For the upper arms and shins of a small robot, 80,000 a year, design the link that holds one servo and carries the next joint 50 mm from that servo's output axis. Measured along the servo from this axis, spacer blocks on both its faces fill the width out to 47 mm from 13.5 to 30; each takes a 2 mm tapping screw at 16 on the centreline and two M2 screws at 27.5, 7.5 mm either side. A lug on each block, 7 mm wide on the centreline, lies against the link's edge at 13.5 and keeps the block square. At 50 mm the link grips two horns, one driven and one idle, with faces 47 mm apart, 20 mm across, with four screws on a 16 mm circle. The next servo's case turns there between the horns, up to 85° either way from in line with the link, its near corners 13.3 mm from the joint's axis, and the held servo's own horns must stay free. Either joint can stall at 0.73 N m.

Both ends want the same 47 mm between cheeks, so each cheek can be flat from end to end, with no joggle. I make the link from 1 mm 5052-H32 in a progressive die: two cheeks 20.5 mm wide and one bridge along one edge, with both cheeks bent up at a single station.

The bridge runs from 13.5 to 36.5 mm. It stops 13.5 mm short of the next axis, so that servo's corners turn clear of it. The other edge stays open. The held servo slides in from the link's end, motor end first. Small slots at the bridge's end relieve the bends.

The cheeks begin at 13.5 mm, outside the held servo's horns, and their nose is bevelled. At the far end they are rounded over the horns, with a 10 mm opening for the centre screw. All the stalled torque enters the driven horn's cheek, in its own plane, and gives about 12 MPa, so 1 mm is ample there.

CAD program (build123d, mm):

```python
"""Limb bracket."""

import math
from functools import cache
from build123d import *

T = 1  # every bracket
BEND_R = 1
CORNER_R = 1.5
CLEAR = 2.2  # for 2 mm screws
HORN_FACE = 23.5
FAR_HOLES = [(27.5, -7.5), (27.5, 7.5)]
HORN_PCD = 16
EYE_D = 10  # a bracket's opening over the centre screw
CHEEK = 20.5
BLOCK_X, BLOCK_SCREW = 13.5, (16, 0)
LIMB = 50  # upper arm and shin
BRIDGE_Y, LIMB_BRIDGE_END, NOSE = 10, 36.5, [(22.5, -CHEEK / 2), (BLOCK_X, -2.5)]


def fold(wall, start, end, angle=90):
    """Adds the bend along an edge of a wall, whose metal lies left of start to end; returns the plane of the next wall."""
    a, b = wall.from_local_coords(start), wall.from_local_coords(end)
    edge = Plane((a + b) / 2, x_dir=a - b, z_dir=wall.z_dir)
    lift, half = (T + BEND_R if angle > 0 else -BEND_R), (b - a).length / 2
    section = Face(Wire.make_polygon([edge.from_local_coords((x, 0, z)) for x, z in ((-half, 0), (half, 0), (half, T), (-half, T))]))
    revolve(section, Axis(edge.from_local_coords((0, 0, lift)), edge.x_dir * math.copysign(1, angle)), abs(angle))
    return Plane(edge.location * Pos(0, 0, lift) * Rot(angle, 0, 0) * Pos(0, 0, -lift))


def tab(width, height, radius=CORNER_R):
    """A flange's outline, standing on the x axis, with its free corners rounded."""
    with BuildSketch() as outline:
        Rectangle(width, height, align=(Align.CENTER, Align.MIN))
        if radius:
            fillet(outline.vertices().group_by(Axis.Y)[-1], radius)
    return outline.sketch


def straddle(cheek, inside, start, end):
    """Adds two cheeks at z = +-inside and the web that joins them along the cheek's edge from start to end; returns the web's plane."""
    for z in (inside, -inside - T):
        extrude(Plane.XY.offset(z) * cheek, T, dir=(0, 0, 1))
    web = fold(Plane.XY.offset(inside), start, end, -90)
    fold(Plane.XY.offset(-inside - T), start, end, 90)
    span = 2 * (inside - BEND_R)
    extrude(web * tab(math.dist(start, end), span, 0), T)
    return web.shift_origin(web.from_local_coords((0, span / 2)))


def horn_spots(clock=0):
    return [(HORN_PCD / 2 * math.cos(a), HORN_PCD / 2 * math.sin(a)) for a in (math.radians(clock + 90 * k) for k in range(4))]


def horn_holes(clock=0):
    """The opening and the four screw holes over a horn."""
    with BuildSketch() as holes:
        Circle(EYE_D / 2)
        with Locations(horn_spots(clock)):
            Circle(CLEAR / 2)
    return holes.sketch


def corners_at(sketch, *points):
    return [v for v in sketch.vertices() if any(math.dist((v.X, v.Y), p) < 0.01 for p in points)]


@cache
def make_limb_bracket():
    """Upper arms and shins: holds a servo between two spacer blocks and straddles the next one's horns."""
    half, notch = CHEEK / 2, LIMB_BRIDGE_END + 0.75
    with BuildSketch() as cheek:
        Polygon((BLOCK_X, BRIDGE_Y), *NOSE[::-1], (LIMB, -half), (LIMB, half), (notch, half), (notch, BRIDGE_Y), align=None)
        fillet(corners_at(cheek, *NOSE), 2)
        with Locations((LIMB, 0)):
            Circle(half)
            add(horn_holes(), mode=Mode.SUBTRACT)
        with Locations((notch, BRIDGE_Y)):
            SlotOverall(2, 1.5, rotation=90, mode=Mode.SUBTRACT)
        with Locations(BLOCK_SCREW, *FAR_HOLES):
            Circle(CLEAR / 2, mode=Mode.SUBTRACT)
    with BuildPart() as bracket:
        straddle(cheek.sketch, HORN_FACE, (LIMB_BRIDGE_END, BRIDGE_Y), (BLOCK_X, BRIDGE_Y))
    return bracket.part


result = make_limb_bracket()
```
